This panel closes the front of a bench instrument and frames its controls. Positions are (x from the middle, height above the bench) in mm.

- It sits in an opening 135.44 × 160.44, corner radius 5.72, centred at (0, 85.5).
- M3 raised countersunk screws, heads 5.6, at x = ±64, heights 66 and 105.
- A valve body 53 across passes through at (−22.5, 66) and must not touch. It has its own support.
- A display pane 23.5 × 13.7 at (−14.5, 138.3).
- Four keys 14.4 square at x = 36.5, heights 138.3, 121, 103.7 and 86.4.
- A snap-in rocker switch, upright, at (36.5, 40.4): cut-out 13 × 19.2, and 0.2 longer in sheet over 1.5 thick.
- The switch carries 230 V mains, so the panel must be earthed: a 6.3 push-on tab is welded to its back at (20, 68).
- Five M3 studs, welded to its back at (−33, 150), (−33, 113), (49.5, 129.5), (49.5, 95) and (23.5, 95), carry the board with keys and display.
- Fingers press on keys and switch; solvent may splash it.
- 150 a year.

A flat part with many openings is quickest by laser, and changing one needs no new tool. I take aluminium 5052, 1.9 mm thick: the countersinks go 1.1 mm deep and leave 0.8 mm under the heads.

The outline is 134.64 × 159.64 mm, which leaves 0.4 mm all round. The valve's hole is 54 mm, so the body has 0.5 mm on every side. Key openings of 15 mm leave 0.3 mm round each key and webs of 2.3 mm between them. The display opening, 24 × 14.2 mm, gives the pane 0.25 mm a side. As the sheet is over 1.5 mm, the rocker's cut-out is 19.4 mm long.

The screws stand close to the edge: only 0.5 mm of metal remains outside each countersink. That is enough to hold a panel, but the drilling jig must locate well. The earth tab and the studs, which the program doesn't draw, are welded to the bare back before painting. Grey paint covers the sheet, but the tab's blade and the studs' threads are masked: paint on the blade could break the earth.

CAD program (CadQuery, mm):

```python
"""Front panel."""

import cadquery as cq

CASE_W = 140
CASE_H = 165
SHELL_T, SHELL_R = 2.28, 8  # sheet, outer radius of the bends
PANEL_T = 1.9
PANEL_GAP = 0.4
SCREW_X, SCREW_DZ = 64, 19.5  # panel screws from the middle
FOOT_H = 3
MID_Z = FOOT_H + CASE_H / 2
INSIDE_X, INSIDE_Z = CASE_W / 2 - SHELL_T, CASE_H / 2 - SHELL_T
AXIS_X, AXIS_Z, VALVE_HOLE = -22.5, 66, 54
DISPLAY_AT, DISPLAY_W, DISPLAY_H, OPENING_R = (-14.5, 138.3), 24, 14.2, 0.8
KEY_X, KEY_PITCH, KEY_HOLE = 36.5, 17.3, 15
KEYS_AT = [(KEY_X, DISPLAY_AT[1] - k * KEY_PITCH) for k in range(4)]
ROCKER_AT, ROCKER_CUT_L, ROCKER_CUT_W = (KEY_X, 40.4), 19.2, 13
ROCKER_EASE = 0.2  # on the cut-out's length, in a panel over 1.5 thick
CLEAR = {2.5: 2.9, 3: 3.4, 4: 4.5, 5: 5.5}
CASE_SCREW_HEAD = 5.6


def corners(along, across, at=(0, 0)):
    return [(at[0] + i * along / 2, at[1] + j * across / 2) for i in (-1, 1) for j in (-1, 1)]


def rounded_plate(width, height, radius, places):
    return (
        cq.Workplane("XY")
        .pushPoints(places)
        .rect(width, height)
        .extrude(-PANEL_T)
        .edges("|Z")
        .fillet(radius)
    )


PANEL_SCREWS = corners(2 * SCREW_X, 2 * SCREW_DZ, (0, MID_Z))

panel = (
    rounded_plate(
        2 * (INSIDE_X - PANEL_GAP),
        2 * (INSIDE_Z - PANEL_GAP),
        SHELL_R - SHELL_T - PANEL_GAP,
        [(0, MID_Z)],
    )
    .cut(rounded_plate(DISPLAY_W, DISPLAY_H, OPENING_R, [DISPLAY_AT]))
    .cut(rounded_plate(KEY_HOLE, KEY_HOLE, OPENING_R, KEYS_AT))
    .pushPoints([(AXIS_X, AXIS_Z)])
    .circle(VALVE_HOLE / 2)
    .cutBlind(-PANEL_T)
    .pushPoints([ROCKER_AT])
    .rect(ROCKER_CUT_W, ROCKER_CUT_L + ROCKER_EASE)
    .cutBlind(-PANEL_T)
    .pushPoints(PANEL_SCREWS)
    .cskHole(CLEAR[3], CASE_SCREW_HEAD, 90)
)

result = panel
```
